Holds a fuse holder and a charge socket where a hand can reach them through a hatch in a robot's deck. Datum: midway between two standoffs, level with their tops; x runs along their line.
- M4 standoffs at x = ±50. A charger is screwed to them: foot 114 x 34 mm, body 84 x 34 x 26 mm.
- The charger's output cable leaves its +y side at x = 25.
- Both fittings: M16 thread, 21 mm flange, 35 mm of body below the flange; flange and screw cap together stand 15 mm high.
- Hatch opening: x ±88, y ±80. The deck's underside is at 62 mm, a closed floor at -8 mm.
- Load: caps turned by hand. Damp air, vibration.
- 300 needed yearly.

Two screws already hold the charger, so I slip the bracket under it and add no fixings. The foot repeats the charger's 114 x 34 mm outline and its two holes.

From the foot's +y side the sheet runs out to y = 24, folds up past the charger and folds out again as a shelf whose top is at 40.5 mm. There the fittings' bodies end 13.5 mm above the floor, and their caps about 7 mm below the deck. The two 16.2 mm holes are 30 mm apart, which leaves 9 mm between the flanges.

The upright spans only x = -53 to 3, so the charger's cable at x = 25 leaves freely.

Laser-cut 1.5 mm 5052 with two bends needs no tool of its own. 5052 stands the damp by itself.

The part in OpenSCAD (millimetres):

```openscad
// Service bracket. Lies under the charger and holds the main fuse and the charge socket up to the hatch.

$fn = 96;
eps = 0.01;

MEMBER_T = 1.5;
CHARGER_X = [-85, 15];
// the shelf for the main fuse and the charge socket, from the charger
SERVICE_Y = [24, 62];
SERVICE_H = 39;
SERVICE_HOLES = [[-40, 43], [-10, 43]];
SOCKET_HOLE = 16.2;
CLEAR_M4 = 4.5;

CHARGER = [84, 34, 26];
CHARGER_PITCH = CHARGER_X[1] - CHARGER_X[0];

t = MEMBER_T;
y0 = SERVICE_Y[0];
y1 = SERVICE_Y[1];
half = 13;

// Points of an arc about c, from angle a0 to a1.
function arc(c, r, a0, a1, steps = 24) =
    [for (k = [0:steps]) let (a = a0 + (a1 - a0) * k / steps) c + r * [cos(a), sin(a)]];

module circles(places, d, z0, z1) {
    for (p = places)
        translate([p[0], p[1], z0 - eps])
            cylinder(d = d, h = z1 - z0 + 2 * eps);
}

module charger_foot(t) {
    difference() {
        linear_extrude(t)
            offset(r = 4)
                square([CHARGER_PITCH + 14 - 8, CHARGER[1] - 8], center = true);
        circles([[CHARGER_PITCH / 2, 0], [-CHARGER_PITCH / 2, 0]], CLEAR_M4, 0, t);
    }
}

// The section of the bent sheet in (y, z), with inside radius t; it starts 1 mm inside the foot.
module bent() {
    start = CHARGER[1] / 2 - 1;
    low = [y0 - 2 * t, 2 * t];
    high = [y0 + t, SERVICE_H - t];
    polygon(concat(
        [[start, 0]],
        arc(low, 2 * t, -90, 0),
        arc(high, t, 180, 90),
        [[y1, SERVICE_H], [y1, SERVICE_H + t]],
        arc(high, 2 * t, 90, 180),
        arc(low, t, 0, -90),
        [[start, t]]
    ));
}

module shelf() {
    x0 = SERVICE_HOLES[0][0] - half;
    x1 = SERVICE_HOLES[1][0] + half;
    difference() {
        translate([x0, 0, 0])
            rotate([90, 0, 90])
                linear_extrude(x1 - x0)
                    bent();
        circles(SERVICE_HOLES, SOCKET_HOLE, SERVICE_H, SERVICE_H + t);
    }
}

union() {
    charger_foot(t);
    shelf();
}
```
